A powered desk's column is raised by a nut that turns and climbs a standing spindle. Design that spindle. Heights are from the top of the column's base plate.

- The plate is 6 mm thick steel, with M6 screws at 10 mm to each side and 24 mm to front and back. Its opening can be shaped to suit.
- An M5 screw with a 15 x 1 mm washer draws the spindle down from below.
- The nut is 27 mm long, threaded Tr 12 x 9 P3 right-hand, and travels 325 mm. Its lower face comes down to 3 mm above the plate. The lowest 4.5 mm of its bore is plain, 12.5 mm wide.
- At the top an M6 screw with a 13.6 mm flange ends the nut's travel.
- Above the nut, everything runs inside a 14.3 mm bore.
- Worst load: 1,750 N down, and 8 N m when the nut runs against its stop. The nut is held sideways.
- Greased, indoors; 20,000 a year.

The nut's length and travel set the thread: 27 + 325 = 352 mm. At full height about 330 mm stands free below the nut. On the 8.5 mm root, taken as pinned at both ends, it buckles at 4,900 N, nearly three times the load. The 8 N m makes 75 MPa of shear beside the lower tapped hole. C45 bar takes both, and its thread can be rolled, which is quick at this volume and leaves smooth flanks for the nut.

A headed collar, 16 mm across and 3 mm thick, stands on the plate and carries the weight. The thread runs out in the 4.5 mm above it, where the nut's plain mouth clears it. Below it the same diameter is milled to two flats 8 mm apart, which sit in a matching opening and stop the spindle from turning. This tenon is 5.5 mm long in the 6 mm plate, so the washer clamps the plate and pulls the collar down tight.

Both ends are tapped 14 mm deep, M5 below and M6 above. The steel is only oiled.

CAD program (OpenSCAD, mm):

```openscad
// Solid spindle. z = 0 is the tenon's lower end, 5.5 mm below the top of the base plate.

$fn = 96;

STAGE = 325;
SOLID_D = 12;
NUT_L = 27;
TENON_AF = 8;
TENON_L = 5.5;
SHOULDER_D = 16;
SHOULDER_T = 3;
END_TAP = 14;
SOLID_THREAD = TENON_L + SHOULDER_T;
SOLID_L = SOLID_THREAD + NUT_L + STAGE;

eps = 0.01;

module tenon() {
    intersection() {
        cylinder(d = SHOULDER_D, h = TENON_L);
        translate([-TENON_AF / 2, -SHOULDER_D, -eps])
            cube([TENON_AF, 2 * SHOULDER_D, TENON_L + 2 * eps]);
    }
}

module rod() {
    translate([0, 0, TENON_L])
        cylinder(d = SHOULDER_D, h = SHOULDER_T);  // stands on the bottom plate
    translate([0, 0, SOLID_THREAD])
        cylinder(d = SOLID_D, h = SOLID_L - SOLID_THREAD);
}

module spindle() {
    difference() {
        union() {
            tenon();
            rod();
        }
        translate([0, 0, -eps])
            cylinder(d = 5, h = END_TAP + eps);  // M5, for the anchor screw
        translate([0, 0, SOLID_L - END_TAP])
            cylinder(d = 6, h = END_TAP + eps);  // M6, for the stop screw
    }
}

spindle();
```
